Shaft for a servo motor, 6000 rpm, 3,000 a year. Datum: the shoulder at the root of the output end; plus is outward.

- Output, 0 to +50: 24 k6, key 8 x 7 x 45, M8 centre thread.
- Seal for a 30 mm shaft, lips between -4 and -9, fitted over the output end.
- Front bearing 30 x 62 x 16, from -14 to -30, held both ways.
- Rotor core, bore 32, from -102.5 to -193.5, with a 4 mm plate at each end. It is pressed on from the rear and has no key.
- Rear bearing 20 x 47 x 14, from -234 to -248.
- Resolver rotor, bore 12.7, from -257 to -283, with a key 3 x 3 x 18 in line with the output key; an M5 screw and washer clamp it.

Loads: 1000 N sideways at +25, 400 N thrust either way, 34 Nm peak torque. Oil or dust may reach the seal.

Everything must slide on from one end or the other, so the shaft is thickest in the middle, a 36 mm collar, and steps down both ways. It is turned from C45, and seats and seal land are ground between centres so that they run true.

The highest bending stress is where the output keyway starts, 4 mm out: 21 Nm on a section modulus of about 1090 mm³ is 19 MPa, with 14 MPa of torsion. C45 needs no heat treatment for that. Only the seal's land is induction hardened, against wear by the lips.

That land is 29.9 mm, so the front bearing passes over it to its 30.01 seat, and it starts with a 25° lead-in to spare the lips. The collar takes thrust one way and a circlip groove the other.

The core's seat is 32.04 for a 0.04 press. The tail ends 0.5 mm short of the resolver, so the washer clamps the rotor. Its M5 thread starts 6 mm deep, giving the screw length to stretch.

The part in build123d (millimetres):

```python
"""Shaft."""

from math import radians, tan
from build123d import *

LEAD_IN = 0.5
FLANGE_T = 10
NECK_L = 42
PLATE_T = 10
INSERT_LIP = 3
Z_INSERT = -11
HOUSING_L = 173
Z_PLATE = -FLANGE_T - NECK_L
Z_HOUSING = Z_PLATE - PLATE_T
Z_REAR = Z_HOUSING - HOUSING_L
STACK_L = 90
Z_STACK = -103
SHAFT_D, SHAFT_L = 24, 50
KEY = (8, 7, 45)
KEYWAY_DEPTH = 4
KEY_AT = 26.5
KEY_TIGHT = 0.03  # keyways P9
END_TAP, END_THREAD, END_DRILLED, CENTRE_RIM = 8, 25, 30, 1
SEAL_LAND_D, SEAL_LAND_L, SEAL_LEAD_D, SEAL_LEAD_ANGLE = 29.9, 10, 27.3, 25  # DIN 3760: 30 h11, which the bearing passes over, and its lead-in
COLLAR_D, CORE_SEAT_D, BACK_COLLAR_D = 36, 32, 26
TAIL_TAP, TAIL_THREAD, TAIL_DRILLED, TAIL_SHORT = 5, 18.5, 22, 0.5
TAIL_HOLE, TAIL_FREE = 5.5, 6  # the thread begins deep in the tail, so that the screw has length to stretch
FRONT_BEARING, REAR_BEARING = (30, 62, 16), (20, 47, 14)  # 6206 and 6204
BEARING_TIGHT = 0.01
CORE_TIGHT = 0.04
SHAFT_CLIP = (28.6, 1.5, 1.6)
MAGNET_ROWS = 3
BALANCE_T = 4
MAGNET_GAP = 0.25
SLEEVE_L = STACK_L + (MAGNET_ROWS + 1) * MAGNET_GAP
Z_SLEEVE = Z_STACK + (SLEEVE_L - STACK_L) / 2
Z_FRONT_BEARING = Z_INSERT - INSERT_LIP
Z_REAR_BEARING = Z_REAR + 1
RESOLVER_L = 26
RESOLVER_BORE = 12.7
TAIL_KEY = (3, 3, 18)
TAIL_KEYWAY_DEPTH = 1.8
Z_RESOLVER = -257
TAP_DRILL = {2: 1.6, 2.5: 2.05, 3: 2.5, 4: 3.3, 5: 4.2, 6: 5, 8: 6.8}
UP = (Align.CENTER, Align.CENTER, Align.MIN)
DOWN = (Align.CENTER, Align.CENTER, Align.MAX)
FLIP = Rot(180, 0, 0)


def lean(height, angle):
    return height * tan(radians(angle))


def turned(points):
    """A solid of revolution about z from its half section: (r, z), or (r, z, radius) at a rounded corner."""
    with BuildPart() as solid:
        with BuildSketch(Plane.XZ) as section:
            Polygon(*[p[:2] for p in points], align=None)
            for r, z, radius in (p for p in points if len(p) == 3):
                fillet(section.vertices().sort_by_distance((r, z))[0], radius)
        revolve(axis=Axis.Z)
    return solid.part


def ring(outside, bore, length, outer_break=0.0, inner_break=0.0):
    """A tube from z = 0 down, with its edges broken."""
    with BuildPart() as tube:
        with BuildSketch():
            Circle(outside / 2)
            Circle(bore / 2, mode=Mode.SUBTRACT)
        extrude(amount=-length)
        for d, size in ((outside, outer_break), (bore, inner_break)):
            if size:
                chamfer([e for e in tube.edges().filter_by(GeomType.CIRCLE) if abs(e.radius - d / 2) < 1e-4], size)
    return tube.part


def tapped(d, thread, drilled):
    """The room of a blind tapped hole from z = 0 down, with the drill's point."""
    core = TAP_DRILL[d] / 2
    return turned([(0, 0), (d / 2, 0), (d / 2, -thread), (core, -thread), (core, -drilled), (0, -drilled - lean(core, 20))])


Z_CORE_SEAT = Z_SLEEVE + BALANCE_T
Z_SEAT_END = Z_SLEEVE - SLEEVE_L - BALANCE_T - 2 * LEAD_IN
Z_TAIL = Z_RESOLVER - RESOLVER_L + TAIL_SHORT
SEAL_LEAD_L = lean((SEAL_LAND_D - SEAL_LEAD_D) / 2, 90 - SEAL_LEAD_ANGLE)
SHAFT_STEPS = [
    (SHAFT_D, SHAFT_L, 0),
    (SEAL_LAND_D, 0, -SEAL_LAND_L),
    (FRONT_BEARING[0] + BEARING_TIGHT, -SEAL_LAND_L, Z_FRONT_BEARING - FRONT_BEARING[2]),
    (COLLAR_D, Z_FRONT_BEARING - FRONT_BEARING[2], Z_CORE_SEAT),
    (CORE_SEAT_D + CORE_TIGHT, Z_CORE_SEAT, Z_SEAT_END),
    (BACK_COLLAR_D, Z_SEAT_END, Z_REAR_BEARING),
    (REAR_BEARING[0] + BEARING_TIGHT, Z_REAR_BEARING, Z_RESOLVER),
    (RESOLVER_BORE - 0.02, Z_RESOLVER, Z_TAIL),
]
KEYWAYS = [(KEY, KEY_AT, SHAFT_D / 2 - KEYWAY_DEPTH), (TAIL_KEY, Z_RESOLVER - RESOLVER_L / 2, RESOLVER_BORE / 2 - TAIL_KEYWAY_DEPTH)]  # key, its middle, the floor


def key_seat(at, floor):
    return Plane((floor, 0, at), x_dir=(0, 0, 1), z_dir=(1, 0, 0))


outline = [(0, SHAFT_L)]
for d, front, rear in SHAFT_STEPS:  # each seat has a lead-in at the end that its piece comes from
    r = d / 2
    if d == SHAFT_D:
        outline += [(r - LEAD_IN, front), (r, front - LEAD_IN), (r, rear)]
    elif d == SEAL_LAND_D:
        outline += [(SEAL_LEAD_D / 2, front), (r, front - SEAL_LEAD_L), (r, rear)]
    elif front > Z_CORE_SEAT:  # the seal's land leads the front bearing on
        outline += [(r, front), (r, rear)]
    else:
        outline += [(r, front), (r, rear + LEAD_IN), (r - LEAD_IN, rear)]
with BuildPart() as shaft:
    add(turned([*outline, (0, Z_TAIL)]))
    with Locations((0, 0, Z_FRONT_BEARING + SHAFT_CLIP[2])):
        add(ring(COLLAR_D, SHAFT_CLIP[0], SHAFT_CLIP[2]), mode=Mode.SUBTRACT)
    for (width, height, length), at, floor in KEYWAYS:
        with BuildSketch(key_seat(at, floor)):
            SlotOverall(length, width - KEY_TIGHT)
        extrude(amount=height, mode=Mode.SUBTRACT)
    for end, d, depths in ((Pos(0, 0, SHAFT_L), END_TAP, (END_THREAD, END_DRILLED)), (Pos(0, 0, Z_TAIL) * FLIP, TAIL_TAP, (TAIL_THREAD, TAIL_DRILLED))):
        with Locations(end):  # a tapped centre hole
            add(tapped(d, *depths), mode=Mode.SUBTRACT)
            Cone(0, d / 2 + CENTRE_RIM, lean(d / 2 + CENTRE_RIM, 60), align=DOWN, mode=Mode.SUBTRACT)
    with Locations((0, 0, Z_TAIL)):
        Cylinder(TAIL_HOLE / 2, TAIL_FREE, align=UP, mode=Mode.SUBTRACT)

result = shaft.part
```
